A tractor's tool lift swings on links, each made of two steel plates side by side. At both ends of a link, a bearing housing joins the plates. Each machine has eight, 200 a year.

- The plates are 10 thick, with their inner faces 60 apart. Their holes can be cut to suit, and the housing may be welded in.
- The link swings between two cheeks that stand 100 apart.
- A 25 mm pin runs in two bronze bushes, 30.06 outside and 25 long. Their flanges, 38 across and 2.5 thick, lie on the housing's ends.
- If a tool snags while the lift pulls at full pressure, the pin carries 30 kN.
- One grease nipple, M8, has to feed both bushes.
- Soil and water all round; painted with the link.

I turn a plain ring from S355 hollow bar and weld it through both plates. Welding pulls a bore out of round, so it is turned 0.3 mm small and bored to 30 afterwards. The bushes then sit 0.06 tight and in line.

The cheeks set the length. With 93 mm of housing and two flanges of 2.5, the link is 98 wide in a gap of 100, so it swings freely.

The housing sticks out 6.5 mm beyond each plate, enough for a weld. Each bush then lies directly inside a plate, and the load passes straight through instead of bending the ring. At 30 kN the two bushes bear 30,000 / (2 x 25 x 25) = 24 MPa.

The outside is 42, which leaves a wall of 6 for the nipple's thread. That hole is halfway along. The 43 mm between the bushes fills with grease and feeds both.

The part in FreeCAD (millimetres):

```python
"""Link boss, drawn as bored to 30 after welding. The ring is first turned with a bore of 29.7."""

import FreeCAD as App
import Part
from FreeCAD import Vector

BORING = 0.3
LINK_BOSS_D = 42
LINK_BOSS_L = 93
LINK_BUSH_D = 30
UP = Vector(0, 0, 1)
RIGHT = Vector(1, 0, 0)


def turn(profile):
    """Revolves corners (radius, height) about z."""
    points = [Vector(r, 0, u) for r, u in profile]
    face = Part.Face(Part.makePolygon(points + points[:1]))
    return face.revolve(Vector(0, 0, 0), UP, 360)


def both_ways(half):
    return half + [(r, -u) for r, u in half[::-1]]


outer = LINK_BOSS_D
bush = LINK_BUSH_D
half = LINK_BOSS_L / 2
edge = 0.5

o, i, turned = outer / 2, bush / 2, (bush - BORING) / 2
ring = turn(both_ways([(i, edge - BORING / 2 - half), (turned + edge, -half), (o - edge, -half), (o, edge - half)]))
hole = Part.makeCylinder(8 / 2, o / 2 + 0.5, Vector(o / 2, 0, 0), RIGHT)

result = ring.cut(hole)
Part.show(result)
```
